This is the chest skeleton of a 3 kg desktop humanoid. 60 a year, used indoors.

Datum: centre of the waist face; x left, y back, z up, in mm.

- Waist part below: face ±25 by ±25.8. M3 screws from below at x 0, y −5, 7.5 and 20; 6 mm pins, 2 high, at (−15, −20) and (15, 20).
- Two shoulder servos: shafts along y at x ±55, z 72. Cases: 24.7 high, 31 between screw faces, reaching 10.1 outward and 35.1 inward. M2 threads: 10.25 above and below, 8.3 and 29 inward (rear 32.75). Discs 20 across turn on both faces, 37.5 over their outsides; inward of them a strip 14 wide stands up to 2 proud. Two plugs enter the rear face, 13.7 inward.
- Deck: underside at z 90, M3 at (±43, ±11), holes for 6 mm pins at (±36, 0), 2.25 deep.
- Circuit tray: back at y −6, M3 at (±27, z 20) and (0, z 61.5).
- Battery, 105 × 34 × 24, goes in from behind and may swell.
- Shell screws: tabs seat at x ±63, y ±25.75, z 42.
- Battery plug: 15.6 wide, at x 0, z 20, reaches back to y 18.5 and is pulled off by hand.
- Computer: 43 × 43, upright, y −33 to −24, z 46 to 89; its leads loop out to x ±46.
- Limb leads, 3.5 thick: each arm's is spliced (6.5 × 13) and tied on top of the bay, each leg's is tied under the floor.

Each servo stalls at 4.9 N·m. A backward fall brings up to 11 J at z 56.

Everything in the chest hangs on this part, so I make it one PETG print. It lies on its back, and the layers run round the ribs.

The body is a ring 129 wide and 60 deep, open in front and behind, with 2.5 mm side walls and a 3.5 mm floor. Piers carry the battery bay down to the waist. The bay is 108 × 27, which leaves 3 mm each way for a swollen pack, and a finger notch lets the pack be gripped. Under the arm leads' two cable ties, at the back corners, only 1.6 mm of that height is left. Its roof, at z 54.5 to 57, meets the backward fall edge-on.

Each shoulder servo slides in from the side between two plates, with 0.2 mm of play behind it. At stall its eight case screws share about 40 N each. On the 1.25 mm left under the sunk heads that is 16 MPa.

Two pins locate the deck. The deck's inserts have only 5.35 mm of wall to sit in, because the servo pockets lie right below them.

CAD program (CadQuery, mm):

```python
"""Torso frame."""

import math

import cadquery as cq

SHOULDER_X = 55
SHOULDER_H = 72
SERVO_HALF, SERVO_NOSE, SERVO_TAIL, SERVO_R = 12.35, 10.1, 35.1, 2
FACE = 15.5  # from the middle to the screw faces
GEAR, BACK = 1, -1
HOLE_X = 10.25
NEAR = 8.3
FAR = {GEAR: 29, BACK: 32.75}
STRIP_HALF = 7
FIT, EDGE, WALL, LEAD_IN = 0.3, 0.75, 2, 0.4  # room round a servo; broken edges; webs; the mouths of forks, pockets and bores
PLATE = 2.5
CLAMP = FACE + PLATE
FACE_PLAY = 0.2  # behind a servo in a one-piece pocket; the case screws spring the prongs in by it
M2_FIT = 2.1
PRONG_HALF, PRONG_TIP, DISC_ROOM = 13, 5.8, 10.9
SEAT, SEAT_HALF, SEAT_L = 1.25, 13.2, 5  # sunk case screws, which the arm's fork passes over
WINDOW_HALF, WINDOW_FROM, WINDOW_TO = 9, 11.3, 29.5  # over the sockets and the rear cover
INSERT_D = 4
INSERT_DEPTH = 7
BOSS_D = 8.5
SPIGOT_D, SPIGOT_H, SPIGOT_SLOT = 6, 2, 1.5
SPLICE = (6.5, 13)
SPLICE_SINK = 0.5
TIE_BAR, TIE_SLOT, TIE_DEPTH = 3, (3, 3.2), 4.2
CRADLE_X = 25
WAIST_SCREWS = [(0, -5), (0, 7.5), (0, 20)]
WAIST_SPIGOTS = [(-15, -20), (15, 20)]
DECK_TOP = 94
CHEST_SIDE_Y = 32.5
CORNER_H = 37.5
LOW_TAB = (25.75, 42)
TAB_W = 8.5
TAB_SINK = 1.5
FRAME_X, FRAME_Y, FRAME_WALL, FLOOR_T, HIP_STEP = 64.5, 30, 2.5, 3.5, (40, 6)
SHELF_H, POCKET_X, BEAM_X, LOOP_ROOM = 57, 17.5, 47.5, 51
VENT, VENT_AT = (28, 12.5), 15.5  # in the sloping flanks, measured up from the step
DECK_T = 4
DECK_UNDER = DECK_TOP - DECK_T
DECK_SCREWS = [(x, y) for x in (-43, 43) for y in (-11, 11)]
DECK_SPIGOTS = [(-36, 0), (36, 0)]
BAY = (108, 27)
BATTERY_H = 27.5
BAY_FLOOR = 3
FINGER_NOTCH = (30, 13)  # in the bay's floor and roof, to grip the pack
TRAY_Y = 6
PIER_PLAN = [(8.5, -TRAY_Y), (38, -TRAY_Y), (38, FRAME_Y), (24, FRAME_Y), (24, 4), (8.5, 4)]  # between the waist and the bay, with room for two fingers beside the battery plug
TONGUE_HALF = 12
TRAY_SCREWS = [(-27, 20), (27, 20), (0, 61.5)]
LEG_LEAD_WAY = (26, 36, -FRAME_Y, -15)  # open to the front, so that the leads are laid in
BAY_ROOF = BATTERY_H + BAY[1]
PACK_LEAD_WAY = (61.5, 45.6)  # in the left cheek: its outer side and its floor
FRONT, SIDE, PLAN = cq.Plane.named("XZ"), cq.Plane.named("YZ"), cq.Plane.named("XY")
LEFT, RIGHT = 1, -1
HANDS = (LEFT, RIGHT)


def servo_seat(origin, gear, nose):
    return cq.Plane(origin, cq.Vector(nose).cross(cq.Vector(gear)), gear)


def handed(seat, hand):
    """A seat of the left side, as it lies on that side."""
    flip = lambda v: cq.Vector(hand * v.x, v.y, v.z)
    return servo_seat(flip(seat.origin), flip(seat.zDir), flip(seat.yDir))


SHOULDER_SEAT = servo_seat((SHOULDER_X, 0, SHOULDER_H), (0, -1, 0), (1, 0, 0))


def lane(origin, normal, way, turn=0):
    """A plane that a trunk lies on, running along its y to the limb's end; turned about its normal."""
    return cq.Plane(servo_seat(origin, normal, way).location * cq.Location((0, 0, 0), (0, 0, 1), turn))


SPLICE_SEAT = lane((32, 22, SHELF_H), (0, 0, 1), (1, 0, 0))
TIE_SEATS = {
    "waist": lane((32.5, 25.5, HIP_STEP[1]), (0, 0, -1), (0, 1, 0), turn=10),
    "shoulder": lane((48.5, 26.5, SHELF_H), (0, 0, 1), (1, 0, 0), turn=45),
}


def outline(corners):
    """A sketch through corners: (u, v) is sharp, (u, v, r) is rounded."""
    sketch = cq.Sketch().polygon([corner[:2] for corner in [*corners, corners[0]]])
    for u, v, r in (corner for corner in corners if len(corner) == 3 and corner[2]):
        sketch = sketch.vertices(cq.NearestToPointSelector((u, v, 0))).fillet(r).reset()
    return sketch


def rect(u0, u1, v0, v1, r=0):
    return [(u0, v0, r), (u1, v0, r), (u1, v1, r), (u0, v1, r)]


def centred(size, r=0, at=(0, 0)):
    return rect(at[0] - size[0] / 2, at[0] + size[0] / 2, at[1] - size[1] / 2, at[1] + size[1] / 2, r)


def both_ways(corners):
    """Half an outline and its mirror image."""
    return [*corners, *[(-u, *rest) for u, *rest in reversed(corners)]]


def prism(plane, corners, start, end):
    """Extrudes an outline between two heights over its plane."""
    return cq.Workplane(plane).workplane(offset=start).placeSketch(outline(corners)).extrude(end - start)


def rounds(plane, centres, d, start, end):
    """Bosses or holes between two heights over a plane."""
    return cq.Workplane(plane).workplane(offset=start).pushPoints(centres).circle(d / 2).extrude(end - start)


def case_holes(side):
    return [(x, -y) for y in (NEAR, FAR[side]) for x in (-HOLE_X, HOLE_X)]


def servo_room(body, seat):
    """The pocket for a servo's case. The gear side seats, and the play is behind."""
    case = rect(-SERVO_HALF - FIT, SERVO_HALF + FIT, -SERVO_TAIL - FIT, SERVO_NOSE + FIT, SERVO_R)
    return body.cut(prism(seat, case, -FACE - FACE_PLAY, FACE))


def servo_window(body, seat, side, top):
    """Room for a servo's disc and for the raised middle of that face, from the face up to top."""
    end = SERVO_TAIL + FIT if side == GEAR else WINDOW_TO
    body = body.cut(rounds(seat, [(0, 0)], 2 * DISC_ROOM, side * FACE, side * top))
    body = body.cut(prism(seat, rect(-STRIP_HALF - FIT, STRIP_HALF + FIT, -end, 0), side * FACE, side * top))
    if side == BACK:
        body = body.cut(prism(seat, rect(-WINDOW_HALF, WINDOW_HALF, -end, -WINDOW_FROM, 0.8), -FACE, -top))
    return body


def servo_screw_holes(body, seat, side, top):
    """Four case screw holes. The seats beside the disc are stepped down, and the prongs lead the servo in."""
    face = FACE + (FACE_PLAY if side == BACK else 0)
    ramp = [(-PRONG_TIP, side * face), (-PRONG_TIP - LEAD_IN, side * face), (-PRONG_TIP, side * (face + LEAD_IN))]
    body = body.cut(prism(cq.Plane(seat.origin, seat.yDir, seat.xDir), ramp, -SEAT_HALF, SEAT_HALF))
    body = body.cut(rounds(seat, case_holes(side), M2_FIT, side * FACE, side * top))
    return body.cut(prism(seat, rect(-SEAT_HALF, SEAT_HALF, -NEAR - SEAT_L / 2, 0), side * (face + SEAT), side * top))


def tie_slots(body, seat):
    """Two slots and a passage under the bar between them, for a cable tie."""
    body = body.cut(prism(seat, centred((TIE_BAR + 2 * TIE_SLOT[0], TIE_SLOT[1])), -TIE_DEPTH, -PLATE))
    for way in (-1, 1):
        body = body.cut(prism(seat, centred(TIE_SLOT, at=(way * (TIE_BAR + TIE_SLOT[0]) / 2, 0)), -PLATE, 0))
    return body


def splice_bed(body, seat):
    return body.cut(prism(seat, centred([size + 2 * FIT for size in SPLICE], 1), -SPLICE_SINK, 0))


def spigots(body, centres, face):
    """Two pins with a lead-in, which set a piece on the one below it."""
    return body.union(rounds(PLAN, centres, SPIGOT_D, face, face + SPIGOT_H).faces(">Z").edges().chamfer(LEAD_IN))


def spigot_holes(body, centres, start, end):
    """A hole for the first pin, and for the second a slot that takes up the scatter in their distance."""
    first, second = centres
    d = SPIGOT_D + FIT
    angle = math.degrees(math.atan2(second[1] - first[1], second[0] - first[0]))
    slot = cq.Workplane(PLAN).workplane(offset=start).pushPoints([second]).slot2D(SPIGOT_SLOT + d, d, angle).extrude(end - start)
    return body.cut(rounds(PLAN, [first], d, start, end)).cut(slot)


def insert_holes(body, plane, centres, mouth, way, depth=INSERT_DEPTH):
    body = body.cut(rounds(plane, centres, INSERT_D, mouth, mouth + way * depth))
    for u, v in centres:
        body = body.cut(cq.Workplane(obj=cq.Solid.makeCone(INSERT_D / 2 + LEAD_IN, INSERT_D / 2, LEAD_IN, plane.toWorldCoords((u, v, mouth)), plane.zDir * way)))
    return body


def both_sides(hole):
    """A hole (y, z) of the back, and its twin at the front."""
    return [(way * hole[0], hole[1]) for way in (-1, 1)]


def tab_outline(way, hole, gap=0):
    (y, h), half = hole, TAB_W / 2 + gap
    root, tip = way * (CHEST_SIDE_Y - 1), way * (y - half + 0.5)
    return [(root, h - half), (tip, h - half, 3), (tip, h + half, 3), (root, h + half)]


(step_x, step_h), t, bay, roof = HIP_STEP, FRAME_WALL, BAY[0] / 2, BAY_ROOF
outside = both_ways([(CRADLE_X, 0), (CRADLE_X, step_h), (step_x, step_h, 2), (FRAME_X, CORNER_H, 2), (FRAME_X, SHELF_H - 1.25), (FRAME_X - 4, SHELF_H)])
side_wall = [(FRAME_X - t, CORNER_H + WALL), (FRAME_X - t, roof - 1), (FRAME_X - 2 * t, roof)]
inside = both_ways([(CRADLE_X - FLOOR_T, FLOOR_T), (CRADLE_X - FLOOR_T, step_h + FLOOR_T), (step_x - WALL, step_h + FLOOR_T), *side_wall])
mouth = both_ways([(bay - 1, BATTERY_H), (bay, BATTERY_H + 1), (bay, roof)])
mitre = EDGE * (math.sqrt(2) - 1)
flare = both_ways([(bay - 1 + mitre, BATTERY_H - EDGE), (bay + EDGE, BATTERY_H + 1 - mitre), (bay + EDGE, roof + EDGE)])  # the mouth, wider by EDGE all round

frame = prism(FRONT, outside, -FRAME_Y, FRAME_Y)
frame = frame.cut(prism(FRONT, inside, -FRAME_Y, FRAME_Y))
frame = frame.union(prism(FRONT, both_ways([(bay - 2.5, BATTERY_H - BAY_FLOOR), (bay, BATTERY_H)]), -FRAME_Y, TRAY_Y))  # the bay's floor
for hand in HANDS:
    seat = handed(SHOULDER_SEAT, hand)
    pocket = [(hand * x, z) for x, z in ((POCKET_X, SHELF_H), (SHOULDER_X - PRONG_TIP, SHELF_H), (SHOULDER_X - PRONG_TIP, SHOULDER_H + PRONG_HALF), (BEAM_X, DECK_UNDER), (POCKET_X, DECK_UNDER))]
    frame = frame.union(prism(FRONT, pocket, -CLAMP, CLAMP))
    frame = servo_room(frame, seat)
    for side in (GEAR, BACK):
        frame = servo_window(frame, seat, side, CLAMP)
        frame = servo_screw_holes(frame, seat, side, CLAMP)
    cheek = [(hand * x, z) for x, z in ((bay, roof), (bay, BATTERY_H), (FRAME_X - 1, CORNER_H + WALL), (FRAME_X - 1, roof))]
    frame = frame.union(prism(FRONT, cheek, -FRAME_Y, -WALL))  # guides the battery
    frame = frame.union(prism(FRONT, cheek, LOW_TAB[0] - BOSS_D / 2, FRAME_Y))
    for way in (-1, 1):
        frame = frame.cut(prism(SIDE, tab_outline(way, LOW_TAB, FIT), hand * (FRAME_X - TAB_SINK), hand * FRAME_X))
    frame = insert_holes(frame, SIDE, both_sides(LOW_TAB), hand * (FRAME_X - TAB_SINK), -hand)
    frame = frame.union(prism(PLAN, [(hand * x, y) for x, y in PIER_PLAN], step_h, BATTERY_H))
    frame = frame.union(prism(PLAN, [(hand * min(x, CRADLE_X), y) for x, y in PIER_PLAN], FLOOR_T, step_h))
    flank = servo_seat((hand * step_x, 0, step_h), (hand * (CORNER_H - step_h), 0, step_x - FRAME_X), (hand * (FRAME_X - step_x), 0, CORNER_H - step_h))
    frame = frame.cut(prism(flank, centred(VENT, 3, (0, VENT_AT)), -FLOOR_T - 1, 0))
    inner, outer, front, end = LEG_LEAD_WAY
    frame = frame.cut(prism(PLAN, [(hand * inner, front), (hand * outer, front), (hand * outer, end, 2), (hand * inner, end, 2)], step_h, step_h + FLOOR_T))
    for place in ("waist", "shoulder"):
        frame = tie_slots(frame, handed(TIE_SEATS[place], hand))
    frame = splice_bed(frame, handed(SPLICE_SEAT, hand))
frame = frame.cut(prism(FRONT, rect(bay - 1, *PACK_LEAD_WAY, roof), -FRAME_Y, TRAY_Y))  # the pack's leads leave its end, and slide in with it; its balance lead is folded in ahead of the cheek
frame = frame.cut(prism(FRONT, mouth, -FRAME_Y, TRAY_Y))
lead_in = (
    cq.Workplane(FRONT)
    .workplane(offset=-FRAME_Y)
    .polyline(flare)
    .close()
    .workplane(offset=EDGE)
    .polyline(mouth)
    .close()
    .loft(ruled=True)
)
frame = frame.cut(lead_in)  # leads the pack in
frame = frame.cut(prism(PLAN, centred((FINGER_NOTCH[0], 2 * FINGER_NOTCH[1]), 6, (0, FRAME_Y)), BATTERY_H - BAY_FLOOR, SHELF_H))
frame = frame.cut(prism(PLAN, both_ways([(POCKET_X, -TRAY_Y), (POCKET_X, -CLAMP), (LOOP_ROOM, -CLAMP), (LOOP_ROOM, -FRAME_Y)]), roof, SHELF_H))  # for the computer and its leads
frame = frame.union(prism(FRONT, rect(-TONGUE_HALF, TONGUE_HALF, SHELF_H, TRAY_SCREWS[2][1] + BOSS_D / 2), -TRAY_Y - BOSS_D + 2, TRAY_Y))  # rib for the tray's top screw
frame = insert_holes(frame, FRONT, TRAY_SCREWS, TRAY_Y, -1)
frame = insert_holes(frame, PLAN, DECK_SCREWS, DECK_UNDER, -1, DECK_UNDER - SHOULDER_H - SERVO_HALF)
frame = spigots(frame, DECK_SPIGOTS, DECK_UNDER)
frame = frame.union(prism(PLAN, rect(-PIER_PLAN[0][0], PIER_PLAN[0][0], WAIST_SCREWS[0][1] - BOSS_D / 2, WAIST_SCREWS[-1][1] + BOSS_D / 2), FLOOR_T, INSERT_DEPTH + WALL))
frame = insert_holes(frame, PLAN, WAIST_SCREWS, 0, 1)
frame = spigot_holes(frame, WAIST_SPIGOTS, 0, FLOOR_T)

result = frame
```
